A facade robot is laid on its back on the roof, on four legs, so that its propeller guards stay off the ground. Design the lower pair. Each leg plugs into a square frame tube, 21 x 21 mm inside, whose open front end is the datum. Two M5 bolts cross that tube horizontally, 42.5 and 97.5 mm behind the datum. In front, the leg passes a plastic block with a 20.4 mm bore, which ends 52.5 mm ahead.

The guards reach 258 mm ahead of the datum, and the foot must stand at least 10 mm beyond them. The foot is a bought rubber ferrule for 20 mm tube; it slides 34 mm on and adds 14 mm of length. Take 125 N along the leg, and the same sideways at the foot when the robot is dragged. Outdoors, wet. We build 120 a year.

Bore and ferrule both suit 20 mm round tube, so the leg is a sawn length of 6061-T6, 20 x 2 mm, drilled in a jig and coated. It is 370 mm long: 112.5 mm inside the frame tube and 257.5 mm outside. With the ferrule the foot stands 271.5 mm out, 13.5 mm beyond the guards.

The worst section is at the outer bolt, if the loose fit lets the moment reach it. There 125 N acts on 314 mm, which is 39 N m. The 5.5 mm cross holes cut the tube's section modulus to about 290 mm³, so the stress is about 135 N/mm², well under the alloy's yield. The inner hole lies 15 mm from the end, enough to keep it from tearing out.

The part in build123d (millimetres):

```python
"""Lower leg. Its inner end lies at y = 0 and its tip points to -Y; the frame tube's front end, the datum, is at y = -112.5.

The constants ending in _Y count from the glass that the robot cleans; there the datum is at -397.5.
"""

from functools import cache
from build123d import *

X, Y, Z = Vector(1, 0, 0), Vector(0, 1, 0), Vector(0, 0, 1)
CLEAR = {3: 3.4, 4: 4.5, 5: 5.5, 6: 6.6, 8: 9}  # clearance holes
LEG_D, LEG_WALL, LEG_IN_Y = 20, 2, -285
LEG_TIP_Y = {"upper": -780, "lower": -655}
LEG_BOLT_Y = (-355, -300)


def spot(x, y, z, up=Z, along=None):
    """A place whose z axis points along up."""
    up = Vector(up)
    return Location(Plane((x, y, z), x_dir=along or (Y if abs(up.X) > 0.9 else X), z_dir=up))


@cache
def make_leg(which):
    with BuildPart() as leg:
        with BuildSketch(Plane.XZ):
            Circle(LEG_D / 2)
            Circle(LEG_D / 2 - LEG_WALL, mode=Mode.SUBTRACT)
        extrude(amount=LEG_IN_Y - LEG_TIP_Y[which])
        with Locations(*[spot(0, y - LEG_IN_Y, 0, X) for y in LEG_BOLT_Y]):
            Hole(CLEAR[5] / 2)
    return leg.part


result = make_leg('lower')
```
